- Holds a rotor motor upright on the end of a drone's arm.
- Datum: the motor axis, which crosses the arm tube's axis at a right angle.
- Arm tube: carbon, 25 mm outside. It ends 24 mm outboard of the datum, and has a 3.1 mm hole in its underside on the datum.
- Motor: flat underside with four M4 threads, 8 mm deep, on 24 mm along the arm by 41 mm across. Its central bore is 23.99 mm, and the lower bearing's outer ring sits 6 mm up in it. Below that bearing the shaft's washer, 15 mm across, and its screw turn with the rotor; the screw's head ends 2.25 mm above the underside.
- The motor's leads come down 35.5 mm outboard and turn back into the tube's open end.
- Loads: 98 N upward and 3.4 N·m about the motor axis.
- Rain, ash, vibration.
- Volume: 160 a year.

The tube must be gripped without crushing and the motor set square to it. Milling from 6061-T6 gives both faces without tooling.

A 25.1 mm bore runs right through, 74 mm long, so 3.4 N·m becomes a couple of only 46 N on the tube. A 1 mm slit along one side lets two M3 screws close the bore. They sit inboard of the motor pad, in a 12 mm thick ear that the slit divides. A dowel in the underside enters the tube's hole and sets the rotor upright.

The pad is 46 x 50 mm and 5 mm thick. Its four screws come from below, through wells beside the 32 mm body. A ring of 23.92 mm rises 6 mm from the pad, which centres the motor and backs its lower bearing. The mount ends flush with the tube, so the leads can enter.

The part in FreeCAD (millimetres):

```python
"""Motor mount."""

import FreeCAD as App
import Part
from FreeCAD import Vector
import math

CLEAR = {3: 3.4, 4: 4.5, 5: 5.5}  # ISO 273 clearance holes
CORNERS = [(1, 1), (-1, 1), (-1, -1), (1, -1)]  # signs of x, outboard along the arm, and y, across it
CLAMP_GAP = 1
PIN_PRESS = 0.03
ARM_D = 25
ARM_BORE = ARM_D + 0.1
MOUNT_D, MOUNT_IN, MOUNT_OUT, MOUNT_TOP, MOUNT_PAD = 32, 50, 24, 19, (44, 50, 5)
MOUNT_CLAMP_X, MOUNT_CLAMP_Y, MOUNT_EAR = (-43, -29), 19, (23, 6)
MOTOR_HOLES = [(i * 12, j * 20.5) for i, j in CORNERS]
MOTOR_BEARING, MOTOR_BEARING_Z = (12, 24, 6), (6, 24)  # 6901


def holes(shape, d, places, z0, z1):
    return shape.cut([Part.makeCylinder(d / 2, z1 - z0, Vector(x, y, z0)) for x, y in places])


def line(a, b):
    return Part.LineSegment(Vector(0, *a), Vector(0, *b)).toShape()


def arc(a, b, c):
    return Part.Arc(Vector(0, *a), Vector(0, *b), Vector(0, *c)).toShape()


PILOT_RING = (MOTOR_BEARING[1] - 0.08, 20.6, MOTOR_BEARING_Z[0])


def mount_body_section():
    half, underside = MOUNT_D / 2, MOUNT_TOP - MOUNT_PAD[2]
    side, r = MOUNT_PAD[1] / 2, 5
    k = r * math.sqrt(0.5)
    y, z = half + r, underside - r  # centre of the fillet under the pad
    return Part.Face(Part.Wire([
        arc((half, 0), (0, -half), (-half, 0)),
        line((-half, 0), (-half, z)),
        arc((-half, z), (-y + k, z + k), (-y, underside)),
        line((-y, underside), (-side, underside)),
        line((-side, underside), (-side, MOUNT_TOP)),
        line((-side, MOUNT_TOP), (side, MOUNT_TOP)),
        line((side, MOUNT_TOP), (side, underside)),
        line((side, underside), (y, underside)),
        arc((y, underside), (y - k, z + k), (half, z)),
        line((half, z), (half, 0)),
    ]))


def mount_ear_section():
    half, r = MOUNT_D / 2, 5
    reach, ear = MOUNT_EAR
    # centre of the fillet between the barrel and the ear, and its ends and middle
    z = ear + r
    y = math.sqrt((half + r) ** 2 - z ** 2)
    ty, tz = y * half / (half + r), z * half / (half + r)
    turn = (math.atan2(-z, -y) - math.pi / 2) / 2
    my, mz = y + r * math.cos(turn), z + r * math.sin(turn)
    return Part.Face(Part.Wire([
        arc((ty, tz), (-half, 0), (ty, -tz)),
        arc((ty, -tz), (my, -mz), (y, -ear)),
        line((y, -ear), (reach, -ear)),
        line((reach, -ear), (reach, ear)),
        line((reach, ear), (y, ear)),
        arc((y, ear), (my, mz), (ty, tz)),
    ]))


half, (length, width, thick) = MOUNT_D / 2, MOUNT_PAD
body = mount_body_section().extrude(Vector(MOUNT_OUT + length / 2, 0, 0))
body.translate(Vector(-length / 2, 0, 0))
ears = mount_ear_section().extrude(Vector(MOUNT_IN - length / 2, 0, 0))
ears.translate(Vector(-MOUNT_IN, 0, 0))
mount = body.fuse(ears).removeSplitter()

ring = Part.makeCylinder(PILOT_RING[0] / 2, PILOT_RING[2], Vector(0, 0, MOUNT_TOP))
ring = holes(ring, PILOT_RING[1], [(0, 0)], MOUNT_TOP, MOUNT_TOP + PILOT_RING[2])
mount = mount.fuse(ring)

bore = ARM_BORE / 2
profile = [(0, -MOUNT_IN), (bore + 0.5, -MOUNT_IN), (bore, 0.5 - MOUNT_IN), (bore, MOUNT_OUT - 0.5), (bore + 0.5, MOUNT_OUT), (0, MOUNT_OUT)]
points = [Vector(h, 0, r) for r, h in profile]
arm = Part.Face(Part.makePolygon(points + points[:1])).revolve(Vector(0, 0, 0), Vector(1, 0, 0), 360)
mount = mount.cut(arm)

mount = holes(mount, CLEAR[4], MOTOR_HOLES, MOUNT_TOP - thick, MOUNT_TOP)
mount = holes(mount, 7.5, MOTOR_HOLES, 0, MOUNT_TOP - thick)
screws = [(x, MOUNT_CLAMP_Y) for x in MOUNT_CLAMP_X]
mount = holes(mount, 6.5, screws, -half, -MOUNT_EAR[1] + 0.5)
mount = holes(mount, CLEAR[3], screws, -half, 0)
mount = holes(mount, 3, screws, 0, half)
mount = holes(mount, 3 - PIN_PRESS, [(0, 0)], -half, 0)
mount = mount.cut(Part.makeBox(MOUNT_IN + MOUNT_OUT, width, CLAMP_GAP, Vector(-MOUNT_IN, 0, -CLAMP_GAP / 2)))

result = mount
Part.show(result)
```
